Behind the knobs of an oven's control panel we want a dark, wipeable field that hides the edges of the panel's openings. It is stuck to painted steel.

Datum at the lower valve's centre, x right, z up. Valve necks of 24 mm diameter come through at (0, 0) and (0, 80), each with a 39 mm nut clamping on top and a 48.5 mm knob. A thermostat shaft of 6 mm is at (−20, −68), with M4 screws 14 mm to its left and right. The screws clamp a 52 mm ring, which has holes of 10 and 4.5 mm for shaft and screws, and a 43 mm dial covers all three. A rocker switch at (33.5, −69) has a 31.5 × 26.5 mm flange. Its body is 28.8 × 22.8 mm, with snap arms that stand 0.6 mm proud at left and right and catch behind the steel.

Free panel runs from x −70 to 75 and z −135 to 159. Hands, alcohol wipes, room temperature. 800 a year.

A polycarbonate film 0.5 mm thick lies flat, takes wiping and does not creep away under the valve nuts as a soft film would. A rule die cuts it in one stroke.

The field is 117 × 220 mm with 5 mm corners, from x −58.5 to 58.5 and z −100.5 to 119.5. That leaves 9.25 mm beside the switch, 6.5 mm below the thermostat's ring and 15.25 mm above the upper knob, so all controls sit on one dark field.

Valve holes are 26 mm, which leaves 1 mm all round the necks. Holes of 24.3 mm would clear the necks by only 0.15 mm, and a rule die holds about 0.25 mm, so a neck pushed through from behind could lift the film's edge. The nuts still cover the 26 mm holes by 6.5 mm. The shaft's hole is 10 mm and its screws get 4.5 mm; the dial hides all three.

The switch opening is 30.4 × 24 mm. Across its snap arms the switch measures 28.8 + 2 × 0.6 = 30 mm, so they pass without tearing the film and spring out behind the steel. The die's error can take up the 0.2 mm beside them, but the steel's opening, 29 mm wide, presses the arms in before their widest part reaches the film. The flange still covers the opening by 0.55 mm at left and right.

At top and bottom an opening 23 mm high would clear the switch's body by only 0.1 mm, and a rule die holds about 0.25 mm, so the body could catch the film's edge. At 24 mm the film clears the body by 0.6 mm, and the flange still covers the opening by 1.25 mm at top and bottom.

CAD program (CadQuery, mm):

```python
"""Overlay, seen from the front.

The origin is on its back at the field's centre, 9.5 mm above the lower valve's centre; y here is the brief's z.
The places of column, valves, dial and switch count from the cabinet's left side and from the bench.
"""

import cadquery as cq

CLEAR = {3: 3.4, 4: 4.5, 5: 5.5, 6: 6.6}
NECK_ROOM = 1  # all round a valve's neck; a rule die holds about 0.25
COLUMN_X = 70
FILM_T = 0.5
OVERLAY_W, OVERLAY_H, OVERLAY_R, OVERLAY_Z = 117, 220, 5, 176.5
DIAL_X = 50
DIAL_Z = 99
THERMOSTAT_SCREWS = [(-14, 0), (14, 0)]
SWITCH_X = 103.5
SWITCH_Z = 98
DIAL_HOLE = 10
SWITCH_CUT = (29, 23)  # in the steel; the film's opening is larger
VALVE_Z = (247, 167)  # vacuum, vent
VALVE_NECK_D = 24


def shifted(points, x, y):
    return [(x + u, y + v) for u, v in points]


result = (
    cq.Workplane("XY")
    .rect(OVERLAY_W, OVERLAY_H)
    .extrude(FILM_T)
    .edges("|Z")
    .fillet(OVERLAY_R)
    .faces(">Z")
    .workplane(origin=(0, 0, 0))
    .pushPoints([(0, v - OVERLAY_Z) for v in VALVE_Z])
    .hole(VALVE_NECK_D + 2 * NECK_ROOM)
    .pushPoints([(DIAL_X - COLUMN_X, DIAL_Z - OVERLAY_Z)])
    .hole(DIAL_HOLE)
    .pushPoints(shifted(THERMOSTAT_SCREWS, DIAL_X - COLUMN_X, DIAL_Z - OVERLAY_Z))
    .hole(CLEAR[4])
    .pushPoints([(SWITCH_X - COLUMN_X, SWITCH_Z - OVERLAY_Z)])
    .rect(SWITCH_CUT[0] + 1.4, SWITCH_CUT[1] + 1)
    .cutThruAll()
)
```
